Design the moving table of a small air slide. It joins the piston rod to a ball carriage above it and carries the customer's tool. Sizes in mm with the table in: x rearward from the cylinder body's front face, y from the middle, z up from the rod axis.
- Carriage: top at z=27.5, x=26 to 66, 20 wide; M3 threads, 3 deep, at x=38 and 54, y=±7.5. It must sit square to the rod.
- Rod: M5. Its inner nut seats at x=-4, with a 7.4 neck reaching x=-7 that must be free to centre itself. The front nut is 14 across flats and 5 thick, and may not stand proud.
- Tools: M4 in front at y=±8, z=±13; on top at x=0 and 30, y=±8.
- Body: 25 wide, from z=-18.5 to 24.
- Loads: 141 N along the rod; 3.28 N m pitch.
- Limits: z=41, x=-23, 30 wide.
- 15,000 a year.

An L joins the two levels, so slices of an extruded 6063-T6 angle are milled to shape, 24 mm wide. The top is 9 mm thick and clears the body by 1 mm. A pocket 2.5 mm deep takes the carriage. It is 20.1 mm wide, so one wall squares the carriage while the other leaves 0.1 mm, and its front end stops the carriage under its screw holes.

The weakest section crosses the leg at the rod: 16 mm wide beside the 8 mm hole but only 4 mm thick under the nut's recess, with a 1.5 mm rim standing on each side. Its modulus is 68 mm³, so full pitch from a tool on the lower front threads gives at most 3280 / 68 = 48 MPa, where 6063-T6 yields at 160 MPa or more. The top is weakest through the carriage's screws: 6.5 mm thick, and 12 mm wide without their two 6 mm counterbores. Full pitch gives at most 3280 / 85 = 39 MPa there. The rear tool threads open over the carriage, so their screws may enter 6 mm at most.

The leg is 10 mm thick. A 21 mm recess, 6 mm deep, sinks the front nut by 1 mm and leaves room for a socket. The 8 mm hole gives the neck 0.3 mm all round, so the rod finds its own centre before the nuts are tightened.

The model, in build123d:

```python
"""Table. Here x runs from its own front face, at x=-14 in the brief, and z from the body's bottom edge, 18.5 below the rod axis. BLOCK_X and TABLE_X count from the body's front face, as the brief does."""

import math
from build123d import *

PITCH = {1.6: 0.35, 2: 0.4, 3: 0.5, 4: 0.7, 5: 0.8}  # ISO metric coarse
DRILL_POINT = 140
MOUTH = 0.3  # chamfer on a hole's mouth, on the radius
RUN_OUT, FLAT_RUN_OUT = 1.6, 1.5  # pitches drilled past a blind thread; less for a bottoming tap in a flat-floored hole
AXIS_Z = 18.5
SEAT_Z = 36  # seat of a 9 mm miniature rail
DATUM_PLAY = 0.1  # rail and block lie against their +y shoulders, which square the guide to the bore, and have this room on the other side
TABLE_L, TABLE_W, TABLE_TOP, TABLE_FOOT = 80, 24, 52.5, 0.5
LEG_T, TOP_T, LEG_GAP = 10, 9, 4
KNEE_R, TABLE_EDGE = 2, 0.4
RECESS_D, RECESS_DEPTH, RECESS_EDGE = 21, 6, 0.5
LEG_HOLE_D, LEG_HOLE_EDGE = 8, 0.5  # the inner nut's neck floats in it until the nuts are tightened
TOOL_M, TOOL_ACROSS, TOOL_X, TOOL_PITCH, TOOL_ROWS = 4, 16, 14, 30, 26
POCKET_R, POCKET_STOP_PLAY = 3.5, 0.1  # the pocket's front end stops the carriage under its screw holes
GUIDE_H = 10
BLOCK_X = 46
BLOCK_L = 29.9
BLOCK_W = 20
BLOCK_ALONG = 16
BLOCK_ACROSS = 15
CAP_L = 5
GUIDE_CLEAR_D = 3.4
GUIDE_CBORE_D = 6
GUIDE_CBORE_DEPTH = 3.1
DATUM_Y = -DATUM_PLAY / 2  # the middle of the rail's seat and of the block's pocket
POCKET_W = BLOCK_W + DATUM_PLAY
TABLE_X = -LEG_GAP - LEG_T
TABLE_UNDER = TABLE_TOP - TOP_T
POCKET_X = BLOCK_X - BLOCK_L / 2 - CAP_L - POCKET_STOP_PLAY - TABLE_X
POCKET_Z = SEAT_Z + GUIDE_H
BLOCK_HOLES = [(a * BLOCK_ALONG / 2, b * BLOCK_ACROSS / 2) for a in (-1, 1) for b in (-1, 1)]
TOP_HOLES = [(TOOL_X + k * TOOL_PITCH, side * TOOL_ACROSS / 2) for k in (0, 1) for side in (-1, 1)]
LEG_HOLES = [(a * TOOL_ACROSS / 2, AXIS_Z + b * TOOL_ROWS / 2) for b in (-1, 1) for a in (-1, 1)]
DOWN = (Align.CENTER, Align.CENTER, Align.MAX)


def tap_drill(m):
    return round(m - PITCH[m], 2)


def drill_depth(m, thread_depth, flat=False):
    """Full-diameter depth of the drilled hole under a blind thread."""
    return round(thread_depth + FLAT_RUN_OUT * PITCH[m], 2) if flat else round(thread_depth + RUN_OUT * PITCH[m], 1)


def point_length(d, angle=DRILL_POINT):
    return d / 2 / math.tan(math.radians(angle / 2))


def drilled(d, depth, flat=False):
    """Feature: a blind hole at the current locations, with the drill's point."""
    Cylinder(d / 2, depth, align=DOWN, mode=Mode.SUBTRACT)
    if not flat:
        with Locations((0, 0, -depth)):
            Cone(0, d / 2, point_length(d), align=DOWN, mode=Mode.SUBTRACT)


def chamfered(d, size=MOUTH):
    """Feature: a 45 degree chamfer on the mouth of a hole."""
    Cone(d / 2, d / 2 + size, size, align=DOWN, mode=Mode.SUBTRACT)


def tapped(m, depth, through=False, flat=False):
    """Feature: a tapped hole, drawn at its major diameter."""
    drilled(m, depth, flat=True)
    chamfered(m)
    if not through:
        drilled(tap_drill(m), drill_depth(m, depth, flat), flat)


def on_faces(normal, points):
    """Locations at the points, each looking out along the normal."""
    return Locations(*[Plane(point, z_dir=normal) for point in points])


with BuildPart() as table:
    with BuildSketch(Plane.XZ) as section:
        Polygon((0, TABLE_FOOT), (LEG_T, TABLE_FOOT), (LEG_T, TABLE_UNDER), (TABLE_L, TABLE_UNDER), (TABLE_L, TABLE_TOP), (0, TABLE_TOP), align=None)
        fillet(section.vertices().sort_by_distance((LEG_T, TABLE_UNDER, 0))[0], KNEE_R)
    extrude(amount=TABLE_W / 2, both=True)
    chamfer([edge for face in table.faces().filter_by(Axis.Y) for edge in face.edges()], TABLE_EDGE)

    # Pocket for the ball block, open to the rear and chamfered all round; its front corners run on past the carriage's stop
    with BuildSketch(Plane.XY.offset(POCKET_Z)), Locations((POCKET_X, DATUM_Y)):
        Rectangle(TABLE_L, POCKET_W, align=(Align.MIN, Align.CENTER))
        with GridLocations(0, POCKET_W - 2 * POCKET_R, 1, 2):
            Circle(POCKET_R)
    extrude(amount=-TOP_T, mode=Mode.SUBTRACT)
    inside = table.edges(Select.LAST).filter_by(lambda e: abs(e.center().Y - DATUM_Y) < POCKET_W / 2 + 0.01)
    chamfer([e for e in inside if e.center().Z < TABLE_UNDER + 0.01 or e.center().X > TABLE_L - 0.01], MOUTH)

    # Top: block screws and tooling threads
    with Locations(*[(BLOCK_X - TABLE_X + x, y, TABLE_TOP) for x, y in BLOCK_HOLES]):
        CounterBoreHole(GUIDE_CLEAR_D / 2, GUIDE_CBORE_D / 2, GUIDE_CBORE_DEPTH, TOP_T)
        chamfered(GUIDE_CBORE_D)
    with Locations(*[(x, y, TABLE_TOP) for x, y in TOP_HOLES]):
        tapped(TOOL_M, TOP_T, through=True)

    # Front: recess of the rod nut and tooling threads
    with on_faces((-1, 0, 0), [(0, 0, AXIS_Z)]):
        CounterBoreHole(LEG_HOLE_D / 2, RECESS_D / 2, RECESS_DEPTH, LEG_T)
        chamfered(RECESS_D, RECESS_EDGE)
    with on_faces((-1, 0, 0), [(0, y, z) for y, z in LEG_HOLES]):
        tapped(TOOL_M, LEG_T, through=True)

    # Back of the short leg: lead-in for the inner nut's neck, and the threads' chamfers
    with on_faces((1, 0, 0), [(LEG_T, 0, AXIS_Z)]):
        chamfered(LEG_HOLE_D, LEG_HOLE_EDGE)
    with on_faces((1, 0, 0), [(LEG_T, y, z) for y, z in LEG_HOLES]):
        chamfered(TOOL_M)

result = table.part
```
